The near half of a robot's lower arm holds support journals at shoulder and elbow, 400 mm apart, amid coolant splashes; 2,000 a year. Positions are x/z from the shoulder axis, x forward and z toward the elbow, with y outward from the arm's mid-plane: journals (64 mm pilot, 84 mm flange, six M4 on 74 mm) seat at y 62 and bring 2.5 kN each; hubs turn inside y 53. The other half meets it at y 25, with M5 threads at 31/82, 31/190, -47/190 and -47/108 and fixed 5 mm dowels at 31/152 and -47/152; cable fixings (M4, y 66) stand at 31/124, 14/208 and -28/208, 60 mm square motors at -8/106 and -8/169 reach y 55 and y 38, and a cover, rounded 65 mm at the shoulder and 55 at the elbow, seals at y 71 with M4 screws at 0/-58, 54/23, 34/243, 34/365, 0/449, -48/365, -49/243 and -53/23. To set the shoulder (J2) to zero, a stepped key 4 mm wide drops into a slot in the shoulder hub's rim, at -64/0, and into one in this half.

Two journal seats 400 mm apart must be parallel, so I make the half in one piece and bore both from the same side. A356 cast in a permanent die suits 2,000 a year, and an open shape needs no sand core: everything draws toward the cover or the joint, with 1 to 1.5° of draft.

Beside the hubs the cheek is a 5 mm web from y 55 to 60, which clears them by 2 mm; from z 320 down to the motors' box it slopes in to about y 40. A rim carries the cover face, and two low ribs cross the web toward the elbow. Round the motors the rim deepens into a box that reaches the joint; a 63 × 126 mm window makes room for the longer motor's tail and lets both motors' leads through.

The joint screws' heads are sunk to y 55, so each clamps 30 mm of metal. Two round holes might not meet both dowels. One is therefore reamed, and the other is a slot pointing at it, 1 mm longer than wide and 0.02 mm wider than the dowel's nominal 5 mm.

CAD program (FreeCAD, mm):

```python
"""Lower arm support side. It is drawn on the -y side of the arm's mid-plane, so the brief's y 71 is y = -71 here."""

import math
import FreeCAD as App
import Part
from FreeCAD import Vector


def polar(radius, angle, at=(0, 0)):
    return at[0] + radius * math.cos(math.radians(angle)), at[1] + radius * math.sin(math.radians(angle))


def bolt_circle(diameter, count, start=0, at=(0, 0)):
    return [polar(diameter / 2, start + 360 * k / count, at) for k in range(count)]


ARM_LENGTH = 400  # J2 to J3
STOCK = 1.5  # left on cast faces that are machined
DRAFT = math.tan(math.radians(1.5))
LEAD = 0.5  # chamfer at the mouth of a seat
DOWEL_FLOAT, DOWEL_PLAY = 0.5, 0.02  # each way along, and across, the slot for the second dowel of a pair; its width is gauged to 0.01
ZERO_KEY = 4  # the gauge with which an axis is set to zero
PITCH = {2.5: 0.45, 3: 0.5, 4: 0.7, 5: 0.8, 6: 1, 8: 1.25, 10: 1.5}  # ISO metric coarse
CLEAR = {2.5: 2.9, 3: 3.4, 4: 4.5, 5: 5.5, 6: 6.6}
POINT = math.tan(math.radians(20))  # of a 140 degree drill
ELBOW = (0, ARM_LENGTH)
ARM_OUTLINE = [(0, 0, 65), (441, 178, -400), (50, 352, -12), (*ELBOW, 55), (-256, 75, -200)]  # circles; a negative one is a hollow
CHEEK = 55
CHEEK_FLOOR = 60
SEAM = 71
ARM_SPLIT = -25
BOX_FLOOR, SADDLE = 66, 207
ARM_COVER_SCREWS = [(0, -58), (54, 23), (34, 243), (34, 365), (0, 449), (-48, 365), (-49, 243), (-53, 23)]
ARM_JOINT_SCREWS = [(31, 82), (31, 190), (-47, 190), (-47, 108)]
ARM_DOWELS = [(31, 152), (-47, 152)]
ARM_MOTOR_X = -8
ARM_WINDOW = (ARM_MOTOR_X - 31.5, ARM_MOTOR_X + 31.5, 74.5, 200.5)
JOURNAL_SEAT, JOURNAL_PILOT, JOURNAL_FLANGE, JOURNAL_CIRCLE = 62, 64, 84, 74
ARM_CLIPS = [(31, 124), (14, 208)]
ARM_EARTH = (-28, 208)
CLIP_SEAT = 66


def point(axis, spot, level):
    u, v = spot
    return {"X": Vector(level, u, v), "Y": Vector(u, level, v)}[axis]


def corners(points):
    """The circles that round the corners (u, v, radius) of an anticlockwise polygon."""
    circles = []
    for before, (u, v, radius), after in zip(points[-1:] + points[:-1], points, points[1:] + points[:1]):
        heading = math.atan2(v - before[1], u - before[0])
        turn = math.remainder(math.atan2(after[1] - v, after[0] - u) - heading, math.tau)
        radius = math.copysign(radius, turn)
        circles.append((*polar(radius / math.cos(turn / 2), math.degrees(heading + turn / 2) + 90, (u, v)), radius))
    return circles


def oblong(u0, u1, v0, v1, radius):
    return corners([(u0, v0, radius), (u1, v0, radius), (u1, v1, radius), (u0, v1, radius)])


def arcs(circles, inset=0):
    """Start, middle and end of each arc of the outline that runs anticlockwise round circles, straight between them."""
    normals = [math.degrees(math.atan2(d - b, c - a) - math.acos((r - s) / math.hypot(c - a, d - b)))
               for (a, b, r), (c, d, s) in zip(circles, circles[1:] + circles[:1])]
    found = []
    for k, (u, v, radius) in enumerate(circles):
        sweep_angle = (normals[k] - normals[k - 1]) % math.copysign(360, radius)
        found.append([polar(radius - inset, normals[k - 1] + f * sweep_angle, (u, v)) for f in (0, 0.5, 1)])
    return found


def outline(circles, axis, level, inset=0):
    """The closed line through the arcs, straight where they don't meet."""
    bends = [[point(axis, spot, level) for spot in bend] for bend in arcs(circles, inset)]
    edges = []
    for (start, middle, end), following in zip(bends, bends[1:] + bends[:1]):
        if start.distanceToPoint(end) > 0.001:
            edges.append(Part.Arc(start, middle, end).toShape())
        if end.distanceToPoint(following[0]) > 1e-6:
            edges.append(Part.LineSegment(end, following[0]).toShape())
    return Part.Wire(edges)


def prism(circles, axis, start, end):
    return Part.Face(outline(circles, axis, start)).extrude(point(axis, (0, 0), end - start))


def edges_at(part, level):
    """The edges that lie in the plane y = level."""
    found = []
    for e in part.Edges:
        first, last = e.ParameterRange
        if all(abs(e.valueAt(first + t * (last - first)).y - level) < 0.001 for t in (0, 0.4, 1)):
            found.append(e)
    return found


def drafted(circles, parting, end, edge=0, inset=0, draft=DRAFT):
    """An outline drawn along y from the parting to its end, with draft, and a radius round the end."""
    body = Part.makeLoft([outline(circles, "Y", level, inset + draft * abs(level - parting))
                          for level in sorted((parting, end))], True, True)
    if edge:
        body = body.makeFillet(edge, edges_at(body, end))
    return body


def revolved(points, up=1, level=0, spot=(0, 0)):
    """A round body from its half section (radius, level), with its axis along +y or, with up = -1, along -y."""
    section = [Vector(radius, 0, height) for radius, height in points]
    body = Part.Face(Part.makePolygon(section + section[:1])).revolve(Vector(0, 0, 0), Vector(0, 0, 1), 360)
    body.Placement = App.Placement(point("Y", spot, level), App.Rotation(Vector(0, 0, 1), Vector(0, up, 0)))
    return body


def boss(spot, radius, top, root, draft=DRAFT):
    """A cast boss, which widens from its top to its root."""
    points = [(0, root), (radius + draft * abs(top - root), root), (radius, top), (0, top)]
    return revolved(points if top > root else points[::-1], spot=spot)


# Each feature gives the solids that it takes away; up is the side, +y or -y, that it is cut from.
def facing(up, level, span, stock=6):
    return [prism(oblong(*span, 0), "Y", level, level + up * stock)]


def pocket(span, radius, top, floor):
    return [prism(oblong(*span, radius), "Y", floor, top)]


def recess(up, spots, diameter, top, floor):
    radius, depth = diameter / 2, abs(top - floor)
    return [revolved([(0, -depth), (radius, -depth), (radius, 0), (0, 0)], up, top, spot) for spot in spots]


def bore(up, spot, diameter, top, floor):
    """A fine-bored seat with its lead-in."""
    radius, depth = diameter / 2, abs(top - floor)
    return [revolved([(0, -depth), (radius, -depth), (radius, -LEAD), (radius + LEAD, 0), (0, 0)], up, top, spot)]


def drilled(up, spots, diameter, top, floor):
    radius, depth = diameter / 2, abs(top - floor)
    section = [(0, -depth - POINT * radius), (radius, -depth), (radius, 0), (0, 0)]
    return [revolved(section, up, top, spot) for spot in spots]


def piloted(up, spots, diameter, top, depth, first, deep):
    """A hole that is drilled first, to the diameter first and the full depth deep."""
    section = [(0, -deep - POINT * first / 2), (first / 2, -deep), (first / 2, -depth),
               (diameter / 2, -depth), (diameter / 2, 0), (0, 0)]
    return [revolved(section, up, top, spot) for spot in spots]


def reamed(up, spots, diameter, top, depth):
    return piloted(up, spots, diameter, top, depth, diameter - 0.2, depth + 0.7)


def dowel_seats(up, spots, diameter, top, depth):
    """A reamed hole places the piece on one dowel, and a slot that points at that hole clocks it on the other."""
    (u0, v0), (u1, v1) = spots
    ends = [polar(along, math.degrees(math.atan2(v1 - v0, u1 - u0)), spots[1]) for along in (-DOWEL_FLOAT, DOWEL_FLOAT)]
    slot = prism([(*spot, (diameter + DOWEL_PLAY) / 2) for spot in ends], "Y", top - up * depth, top)
    return reamed(up, spots[:1], diameter, top, depth) + [slot]


def tapped(up, spots, thread, top, depth):
    return piloted(up, spots, thread, top, depth, round(thread - PITCH[thread], 2), depth + 1.6 * PITCH[thread])


def zero_slot(start, end, top, floor):
    """One of two slots across a joint; at the joint's zero a stepped key drops into both."""
    half = ZERO_KEY / 2
    return pocket((start[0] - half, end[0] + half, start[1] - half, end[1] + half), half - 0.2, top, floor)


CENTRE = (0, 0)


def arm_lug(spot, radius):
    """The outline of a screw boss that runs out into the arm's rim."""
    x, z = spot
    return [(x, z, radius), (*polar(14, math.degrees(math.atan2(z - min(max(z, 0), ARM_LENGTH), x)), spot), radius + 3)]


def arm_side(split):
    """One cheek, its cover side toward +y, with its share of the middle box down to y = split."""
    top, end = SEAM + STOCK, split - STOCK
    shoulder_gap = [(-90, -90, 5), (100, -90, 5), (100, 170, 5), (31, BOX_FLOOR, 14), (-46, BOX_FLOOR, 12), (-90, 130, 5)]
    elbow_gap = [(-60, SADDLE + DRAFT * (-60 - split), 0), (38, SADDLE + DRAFT * (38 - split), 14), (CHEEK, 320, 300), (CHEEK, 480, 0), (-60, 480, 0)]
    floor = [(CHEEK_FLOOR, -80, 0), (80, -80, 0), (80, 480, 0), (CHEEK_FLOOR, 480, 0), (CHEEK_FLOOR, 320, 300), (44, SADDLE + 5, 4), (CHEEK_FLOOR, SADDLE + 3, 3)]
    motor_room = [(-44, 71.8, 9), (24.4, 71.8, 6), (24.4, 150, 10), (33.5, 166, 10), (33.5, 202.5, 8), (-49, 202.5, 8), (-49, 80, 9)]

    # under the cover
    room = drafted(ARM_OUTLINE, top + 1, 40, inset=4.5)
    room = room.common(prism(corners(floor), "X", -100, 100))
    room = room.cut([drafted(arm_lug(spot, 5), top + 2, 38, draft=-DRAFT) for spot in ARM_COVER_SCREWS])
    room = room.cut([drafted(oblong(-70, 70, z - 3, z + 3, 2.5), 38, 66, edge=1.5) for z in (280, 335)])

    # round the motors
    box = drafted(corners(motor_room), end - 0.5, 51, edge=3)
    box = box.cut([drafted([(x, z, 5), (1.5 * x, z, 7)], end - 1, 52, draft=-0.7 * DRAFT) for x, z in ARM_JOINT_SCREWS + ARM_DOWELS])

    side = drafted(ARM_OUTLINE, top, end)
    side = side.cut(drafted(corners(shoulder_gap), end - 1, CHEEK, edge=4, inset=-2))
    side = side.cut(prism(corners(elbow_gap), "X", -100, 100)).removeSplitter()
    side = side.makeFillet(4, [max(edges_at(side, CHEEK), key=lambda e: e.CenterOfMass.z)])
    side = side.makeFillet(3, [min(edges_at(side, CHEEK), key=lambda e: e.CenterOfMass.z)])
    return side.cut(room).cut(box).removeSplitter()


def support_side_casting():
    side = arm_side(-ARM_SPLIT)
    side = side.fuse([boss(spot, JOURNAL_FLANGE / 2, JOURNAL_SEAT + 1, CHEEK_FLOOR - 1) for spot in (CENTRE, ELBOW)])
    side = side.cut([boss(spot, JOURNAL_PILOT / 2 - 2, CHEEK_FLOOR - 0.5, JOURNAL_SEAT + 2) for spot in (CENTRE, ELBOW)])
    side = side.fuse([boss(spot, 5, CLIP_SEAT + 1, level) for spot, level in zip((*ARM_CLIPS, ARM_EARTH), (55, 43, 43))])
    return side.removeSplitter().mirror(Vector(0, 0, 0), Vector(0, 1, 0))


ARM_SPAN = (-78, 78, -72, 462)

# from the cover side
cover_face = facing(-1, -SEAM, ARM_SPAN)
motor_window = pocket(ARM_WINDOW, 5.5, -SEAM, -46)
journal_faces = recess(-1, [CENTRE, ELBOW], JOURNAL_FLANGE + 1, -JOURNAL_SEAT - 2, -JOURNAL_SEAT)
j2_journal_seat = bore(-1, CENTRE, JOURNAL_PILOT, -JOURNAL_SEAT, 1 - CHEEK)
j3_journal_seat = bore(-1, ELBOW, JOURNAL_PILOT, -JOURNAL_SEAT, 1 - CHEEK)
journal_screws = tapped(-1, bolt_circle(JOURNAL_CIRCLE, 6) + bolt_circle(JOURNAL_CIRCLE, 6, 0, ELBOW), 4, -JOURNAL_SEAT, 9)
cover_screws = tapped(-1, ARM_COVER_SCREWS, 4, -SEAM, 8.5)
joint_screw_seats = recess(-1, ARM_JOINT_SCREWS, 9.5, -SEAM, -CHEEK)
joint_screws = drilled(-1, ARM_JOINT_SCREWS, CLEAR[5], -CHEEK, ARM_SPLIT + 0.5)
clip_and_earth_seats = recess(-1, [*ARM_CLIPS, ARM_EARTH], 12, -CLIP_SEAT - 2, -CLIP_SEAT)
clip_and_earth_screws = tapped(-1, [*ARM_CLIPS, ARM_EARTH], 4, -CLIP_SEAT, 10)

# from the joint side
joint_face = facing(1, ARM_SPLIT, (-62, 58, 60, 215))
dowels = dowel_seats(1, ARM_DOWELS, 5, ARM_SPLIT, 9)
j2_zero_slot = zero_slot((-66, 0), (-64.5, 0), 1 - CHEEK, -CHEEK - 8)

side = support_side_casting()
side = side.cut(cover_face + motor_window + journal_faces + j2_journal_seat + j3_journal_seat + journal_screws
                + cover_screws + joint_screw_seats + joint_screws + clip_and_earth_seats + clip_and_earth_screws)
side = side.cut(joint_face + dowels + j2_zero_slot)

result = side.removeSplitter()
Part.show(result)
```
